A handrail stands on the edge of a thin body cover, and a hard pull on it would buckle the sheet. Design the reinforcement that goes under the sheet, one for each of two rails, 120 a year. Allow a pull of 300 N in any direction.

Datum: the rail's front foot, x to the rear along the cover's edge. The rear foot is at x = 256. Each foot takes an M8 screw from below, through reinforcement and sheet. The cover is 1.5 mm steel. Outboard, its flat underside ends 14.5 mm from the line of the feet, where the bend to the flank begins. Inboard, a cut-out comes within 18 mm from x = 146 on, and within 10 mm from x = 294 on. Below there is 18 mm of free height. The reinforcement stays on the cover, in the wet.

Tying both feet together spreads the pull along the whole edge, so I make one strip rather than two washers. It is S235, 4 mm thick. For the same width that is (4 / 1.5)³, or 19 times, as stiff as the cover's sheet.

At 28 mm wide and centred on the feet, it stops 0.5 mm short of the bend, so it lies flat, and 4 mm short of the first cut-out. It begins 30 mm ahead of the front foot and ends 20 mm behind the rear one, at x = 276, before the cut-out widens.

Two 9 mm holes take the M8 screws. The blank is laser cut with 4 mm corners and welded to the cover before painting.

CAD program (OpenSCAD, mm):

```openscad
// Rail strip. Its top face, z = 0, lies against the cover's underside, 1.5 mm below the rail's feet.

$fn = 96;
eps = 0.01;

CLEAR_8 = 9;
SHEET = 4;
RAIL_R = 70;
RAIL_RUN = [[4, 78], [75, 30], [45, 72]];  // straight, then bend

// The distance along x that the rail's straights and bends cover
function rail_span(heading = 90, i = 0) =
    i == len(RAIL_RUN) ? 0 :
    let (length = RAIL_RUN[i][0], after = heading - RAIL_RUN[i][1])
    length * cos(heading) + RAIL_R * (sin(heading) - sin(after)) + rail_span(after, i + 1);

module oblong(x0, x1, y0, y1, r) {
    offset(r) offset(delta = -r)
        translate([x0, y0]) square([x1 - x0, y1 - y0]);
}

module block(x0, x1, y0, y1, z0, z1, r) {
    translate([0, 0, z0])
        linear_extrude(z1 - z0) oblong(x0, x1, y0, y1, r);
}

module pierce(spots, d) {
    for (spot = spots)
        translate([spot[0], spot[1], -SHEET - eps])
            cylinder(d = d, h = SHEET + 2 * eps);
}

// Spreads a pull on the rail along the cover's edge
span = rail_span();
difference() {
    block(-30, span + 20, -14, 14, -SHEET, 0, 4);
    pierce([[0, 0], [span, 0]], CLEAR_8);
}
```
